The lower right leg of a 300 mm toy robot is a link inside a two-part cover, and this is the cover's outer half, which a child may grip and pull with 90 N. Taking places from the ankle axis and widths outward from the seam, the inner half's screw tubes end in sockets 5.5 mm across and 0.8 mm deep, with floors 5 mm out, at 19.5 mm forward and 33.5 up, 5 back and 19 up, and 26 back and 38 up; their 2.6 mm screws reach 6.8 mm further, the last 2.1 mm a tapered point, and the inner half's rim has a rebate 1.35 mm deep and 1.1 mm wide. The knee and a second link leave through the top, up to 8.1 mm out and from 20 mm forward to 16.1 back, while the foot turns ±12° below, its middle part 14.7 mm out, reaching 20.5 mm back and rising to 10.5 mm above the axis, with a guard in front, 10.5 mm out and from 25 to 9.5 mm forward, that rises to 20 mm; 100,000 a year.

A visible shell that screws to its partner and gets knocked about suits ABS, injection moulded with a 2 mm wall and parted at the seam.

Three hollow bosses, 5.4 mm across at the tip, stand from the outer wall to 5 mm from the seam and enter the sockets. No screw shows on this side. If the 90 N pulls straight outward, each screw holds 30 N. Without its point and the boss's 0.4 mm lead-in, 4.3 mm of its length grips: π × 2.6 × 4.3 = 35 mm² of thread, at about 0.9 MPa. A tongue 1.2 mm high along the rim drops into the rebate and lines up the seam.

The top is cut away to 8.25 mm out for the knee. Below, an opening 17 mm out and up to 22 mm above the ankle axis clears the foot through its whole swing. The lowest boss crosses this opening behind the guard, with its underside 16 mm above the axis, where the foot rises to 10.5 mm. A groove 0.8 mm deep on the outside completes the shape. The front is plain, with the same 2 mm wall as the rest. With a recess low in front, about 2.2 mm deep with 1.6 mm of wall behind it, the core would have to draw past that wall, and the front beside it would be up to 3.7 mm thick and sink where it shows. A shallow recess is no way out: from the seam to its side the floor would rise 0.6 mm, so that it draws, and the face falls back 0.2 mm, so one 0.9 mm deep would all but vanish there. Nothing would run in the recess. The inner half's designer is asked to leave out its other part, 6.3 mm wide from the seam, and to carry the 2 mm wall and the rebate down the whole front. Otherwise the face would step by about 2.2 mm at the seam, and the tongue would have no rebate there.

CAD program (CadQuery, mm):

```python
"""Right shin outer. Heights (z) are above the floor: the ankle axis lies at y = 0, z = 41.
The seam is x = 0 and the front is -y; the left piece is drawn, then mirrored, so the result's outside is toward -x."""

import math
import cadquery as cq


def ring(z, half, y0, y1, *more):
    """A row of a skin that is symmetric in x."""
    return (z, -half, half, y0, y1, *more)


WALL = 2.0
DRAFT, CORE_DRAFT = 1.5, 0.6  # outer faces, which lean from each seam; ribs, bosses and bores
LEAN = math.tan(math.radians(CORE_DRAFT))
LIP = 1.2  # height of the step that sets two shells to each other
PILOT = 2.15
BOSS = 5.4
LINK_GAP = 13
THIGH_X = 36.7
KNEE = (-8.7, 12.9, -20, 81, 97)  # sides, front, bottom, top
SHIN_X, SHIN_N = 41.5, 4.6
SHIN = (
    ring(55, 14, -18, 18, 0, 0.05),
    (55, -25.4, 25.8, -30.3, 28, 3, 0.05),
    (66, -25.2, 25.4, -29.6, 33.5, 7, 0.1),
    (87, -23.2, 22, -26.3, 34, 3.5, 0.02),
    ring(87, 12, -14, 16, 0, 0.02),
)
SHIN_SCREWS, SHIN_SEAT = ((-19.5, 74.5), (5, 60), (26, 79)), 5
SHIN_GROOVE = (-19, 27, 76, 80.5, 0.8)


def lerp(a, b, t):
    return tuple(p + (q - p) * t for p, q in zip(a, b))


def mitres(rows):
    """For each row, how far its height and its four sides move when the surface sinks by 1."""
    out = []
    for k in range(len(rows)):
        spans = [(rows[i], rows[i + 1]) for i in (k - 1, k) if 0 <= i < len(rows) - 1]
        normals = []
        for s, sign in ((1, -1), (2, 1), (3, -1), (4, 1)):
            n = [cq.Vector(b[0] - a[0], -sign * (b[s] - a[s]), 0).normalized() for a, b in spans]
            normals.append(((n[0] + n[-1]) * (1 / (1 + n[0].dot(n[-1]))), sign))
        dz = -sum(m.y for m, _ in normals) / 4
        out.append((dz, *(sign * (-(m.dot(m) + m.y * dz) / m.x if m.x > 0.3 else -m.x) for m, sign in normals)))
    return out


def bands(rows, wall):
    """The rows, sunk by wall, as straight runs (two rows) and blends (three), without the flat ends."""
    rows = [
        (*(v + wall * m for v, m in zip(r, move)), max(r[5] - wall * abs(move[0]), 0.4 * r[5]), r[6], *move)
        for r, move in zip(rows, mitres(rows))
    ]
    out, last = [], None
    for a, b in zip(rows, rows[1:]):
        length = math.hypot(b[0] - a[0], sum(abs(b[s] - a[s]) for s in range(1, 5)) / 4)
        s, t = a[5] / length, b[5] / length
        p, q = (lerp(a, b, s), lerp(a, b, 1 - t)) if s + t < 0.9 else (lerp(a, b, s / (s + t)),) * 2
        out += [(last, a, p)] * bool(s) + [(p, q)] * (p != q)
        last = q
    return out[1:-1]


def quarter(r, side):
    """The control points of a row's rounded quarter, from the flank to the seam; side: -1 is the front, 1 the back."""
    diagonal = 2 ** (-1 / SHIN_N)
    m = min(1, 0.776 + 1.45 * (diagonal - 0.707))
    k = (16 * diagonal - 5 - 6 * m) / 4
    middle = (r[3] + r[4]) / 2
    points = []
    for u, v in ((1, 0), (1, k), (m, m), (k, 1), (0, 1)):
        x = r[2] * u
        deep = math.tan(math.radians(DRAFT)) * x
        y = middle + (r[3 + (side > 0)] - middle + deep * r[10 + (side > 0)]) * v
        points.append(cq.Vector(x, y, r[0] + deep * r[7] + r[6] * y))
    return points


def section(front, back):
    """Two quarters, closed along the seam."""
    return cq.Wire.assembleEdges(
        [cq.Edge.makeBezier(front[::-1]), cq.Edge.makeBezier(back), cq.Edge.makeLine(back[-1], front[-1])]
    )


def sections(run):
    """The two ends of a straight run, or nine sections through a blend."""
    fronts, backs = [quarter(r, -1) for r in run], [quarter(r, 1) for r in run]
    if len(run) == 2:
        return [section(front, back) for front, back in zip(fronts, backs)]

    def between(rows, t):
        return [a * (1 - t) ** 2 + b * (2 * t * (1 - t)) + c * t**2 for a, b, c in zip(*rows)]

    return [section(between(fronts, i / 8), between(backs, i / 8)) for i in range(9)]


def shin_skin(wall=0.0):
    """The half of the smooth solid at x > 0. wall: the room inside."""
    runs = [sections(run) for run in bands(SHIN, wall)]
    faces = [cq.Face.makeFromWires(runs[0][0]), cq.Face.makeFromWires(runs[-1][-1])]
    for run in runs:
        loft = cq.Solid.makeLoft(run, len(run) == 2)
        faces += [f for f in loft.Faces() if f.geomType() != "PLANE" and f.BoundingBox().xmax > 1]
    seam = [e for f in faces for e in f.Edges() if e.BoundingBox().xmax < 0.01]
    faces.append(cq.Face.makeFromWires(cq.Wire.combine(seam, 1e-4)[0]))
    return cq.Workplane(obj=cq.Solid.makeSolid(cq.Shell.makeShell(faces)))


def rim(wall):
    """The skin's outline at the seam."""
    return shin_skin(wall).faces("<X").val().outerWire()


def slab(y, z, start, end, taper, r=0.0):
    """A box along x, y[0] to y[1] by z[0] to z[1] at start, with corners of radius r."""
    profile = cq.Sketch().rect(y[1] - y[0], z[1] - z[0])
    if r:
        profile = profile.vertices().fillet(r)
    return (
        cq.Workplane("YZ", origin=(start, (y[0] + y[1]) / 2, (z[0] + z[1]) / 2))
        .placeSketch(profile)
        .extrude(end - start, taper=taper)
    )


outside = shin_skin()
piece = outside.cut(shin_skin(WALL))

# The tongue that stands out of the rim
tongue = cq.Solid.extrudeLinear(rim(1.01), [rim(WALL - 0.07)], cq.Vector(-LIP, 0, 0))
piece = piece.union(cq.Workplane(obj=tongue).translate((0.01, 0, 0)))

# For the knee and for the ankle
knee = slab((KNEE[2] - 0.3, LINK_GAP + 4.5), (81, 95), 0, THIGH_X - SHIN_X + KNEE[1] + 0.15, 1, r=1)
ankle = slab((-26, 21), (45, 63), 0, 17, 1)
for opening in (knee, ankle):
    piece = piece.cut(opening).cut(opening.mirror("YZ"))

front, back, low, high, depth = SHIN_GROOVE
groove = slab((front, back), (low, high), 10, 30, -3, r=1.2).cut(outside.translate((-depth, 0, 0)))
piece = piece.cut(groove)

# Cored bosses for thread-forming screws, from their seat back into the wall
root = 30
taper = (root - SHIN_SEAT) * LEAN
boss = (
    cq.Workplane("XY")
    .polyline(
        [
            (SHIN_SEAT, PILOT / 2 + 0.3),
            (SHIN_SEAT, BOSS / 2),
            (root, BOSS / 2 + taper),
            (root, PILOT / 2 - taper),
            (SHIN_SEAT + 0.4, PILOT / 2),
        ]
    )
    .close()
    .revolve(360, (0, 0, 0), (1, 0, 0))
)
inside = shin_skin(1.3)
for y, z in SHIN_SCREWS:
    piece = piece.union(boss.translate((0, y, z)).intersect(inside))

result = piece.mirror("YZ")
```
